Please design the low side bar of a dryer's stand; left and right are the same piece, so 300 a year. It runs level from front to back. All sizes are from its front end.

- Its neighbours are 40 × 40 mm slotted bars, centred on its axis and tapped M8 in the ends that meet it: a front leg below at 20 mm, a post above at 280 mm, and cross bars on the inner side at 20 and 268 mm.
- A rear leg, also slotted, has its front face at 560 mm.
- M6 screws with nuts for an 8 mm slot hold a flat plastic floor on top at 73 and 152 mm, and a post's bracket at 316 mm.
- A push-in cap closes the front end.

The machine weighs 72 kg. Take half of that, 353 N, on one post. Clean room; traces of dilute acid.

Five bars meet this one, and its top must stay flat for the floor. I use 6063-T6 aluminium profile, 40 × 40 with 8 mm slots, sawn to 560 mm, so the M6 nuts need no machining.

**Joints.** Front leg, post and cross bars are each held by an M8 button-head screw whose head sits inside this bar's slot. The key must then come from the opposite face, so I drill right through: 7 mm sideways at 20 and 268 mm, 6.5 mm upright at 20 and 280 mm. The 5 mm hexagon key measures 5.8 mm over its corners and passes both.

**Ends.** The rear end is tapped M8, 35 mm deep, in the profile's own core, for the screw from the rear leg. The front core stays plain and takes the cap's peg.

**Strength.** With the post at mid-span, 353 N × 560 mm / 4 = 49 N m. On a section modulus of about 5,400 mm³ that is 9 MPa, far below yield.

The model, in CadQuery:

```python
"""Low rail."""

import cadquery as cq

BAR, BAR_R, SLOT, LIP, SLOT_WIDE, SLOT_DEEP, CORE = 40, 4, 8.2, 4.5, 20, 12.25, 6.8
CORE_TAP = 35
KEY_HOLE = {"X": 7, "Y": 6.5}
STAND_D = 600
LOW_Z = 320
CROSS_Z = 560
STEP_Y, POST_Y = 248, 280  # front face of the cross bar at 268 mm, middle of the post
REAR_LEG_Y = STAND_D - BAR / 2
CROSS_RAILS = [(REAR_LEG_Y, LOW_Z - BAR / 2), (REAR_LEG_Y, CROSS_Z - BAR / 2), (STEP_Y + BAR / 2, LOW_Z - BAR / 2), (BAR / 2, LOW_Z - BAR / 2)]


def stand_section(length, tapped=(), keys_x=(), keys_y=()):
    """Along z. Tapped ends take M8; the cross holes let a key reach the screw heads that lie in its slots."""
    half = BAR / 2
    flank = [(SLOT / 2, half + 1), (SLOT / 2, half - LIP), (SLOT_WIDE / 2, half - LIP), (SLOT_WIDE / 2, SLOT_WIDE / 2 + 2), (half - SLOT_DEEP - 2, half - SLOT_DEEP)]
    part = cq.Workplane("XY").rect(BAR, BAR).extrude(length).edges("|Z").fillet(BAR_R)

    slot = cq.Workplane("XY").polyline(flank[::-1] + [(-x, y) for x, y in flank]).close().extrude(length)
    for angle in (0, 90, 180, 270):
        part = part.cut(slot.rotate((0, 0, 0), (0, 0, 1), angle))

    part = part.cut(cq.Workplane("XY").rarray(29.5, 29.5, 2, 2).rect(5.5, 5.5).extrude(length))
    part = part.cut(cq.Workplane("XY").circle(CORE / 2).extrude(length))

    for end in tapped:
        part = part.cut(cq.Workplane("XY", origin=(0, 0, end * length)).circle(8 / 2).extrude(-CORE_TAP if end else CORE_TAP))
    for z in keys_x:
        part = part.cut(cq.Workplane("YZ", origin=(-half, 0, z)).circle(KEY_HOLE["X"] / 2).extrude(BAR))
    for z in keys_y:
        part = part.cut(cq.Workplane("XZ", origin=(0, half, z)).circle(KEY_HOLE["Y"] / 2).extrude(BAR))
    return part


def make_low_rail():
    return stand_section(STAND_D - BAR, (1,), [y for y, z in CROSS_RAILS[2:]], [BAR / 2, POST_Y])


result = make_low_rail()
```
